Four of these guide a perforated support tray as it drops 160 mm inside a suction box and rises again every cycle; eighty are needed a year. Each joins the underside of the 8 mm tray to the top of a 10 mm yoke exactly 247 mm below it, both drilled for M8, and the tray's upper face must stay flat because a mesh lies on it. In between, the part runs through a sealed linear ball bushing of 20 mm bore, and plastic stop sleeves with a 19.9 mm bore are pushed on from its ends; all four together carry up to 250 N.

Balls running along the same lines every cycle would groove soft steel, so the rod is hardened and ground shafting, 20 mm in diameter to suit the bushing. It is bought to size on the diameter. Only the ends are machined: cut to 247 mm, faced, drilled and tapped on the lathe.

The faced ends butt against tray and yoke and set their distance, so all four must be the same length or the tray will tilt. An M8 thread in each end takes a screw along the axis. A countersunk screw from above stays flush with the tray and leaves nothing under the mesh. The thread is 14 mm deep at the tray and 17 at the yoke, for 12 and 15 mm of engagement. With 63 N on each rod, strength decides nothing here.

A 1 mm chamfer at both ends starts the tight plastic sleeves and protects the bushing's seals when the rod is pushed through.

The model, in CadQuery:

```python
"""Tray rod."""

import math
import cadquery as cq

MESH_Z = 780
TRAY_T = 8
TRAY_ROD_D, YOKE_Z, YOKE_T = 20, 515, 10
TRAY_ROD_L = MESH_Z - TRAY_T - YOKE_Z - YOKE_T
UP = 1
DOWN = -1
SCREW_D, PITCH = 8, 1.25  # M8


def tap(z, length, grip, way=UP):
    """A blind tapped hole with the drill's run-out, in the end face at z that faces that way. The screw clamps "grip" before the thread begins."""
    end = math.ceil(length + 1.5 * PITCH)
    floor = math.ceil(end + 2 * PITCH)
    drill = SCREW_D - PITCH
    profile = [
        (0, 0),
        (SCREW_D / 2, 0),
        (SCREW_D / 2, end - grip),
        (drill / 2, end - grip),
        (drill / 2, floor - grip),
        (0, floor - grip + 0.3 * drill),
    ]
    return (
        cq.Workplane("XZ")
        .polyline([(r, z - way * depth) for r, depth in profile])
        .close()
        .revolve(360, (0, 0), (0, 1))
    )


guide = (
    cq.Workplane("XY")
    .circle(TRAY_ROD_D / 2)
    .extrude(TRAY_ROD_L)
    .edges("%CIRCLE")
    .chamfer(1)
    .cut(tap(TRAY_ROD_L, 20, TRAY_T))
    .cut(tap(0, 25, YOKE_T, DOWN))
)

result = guide
```
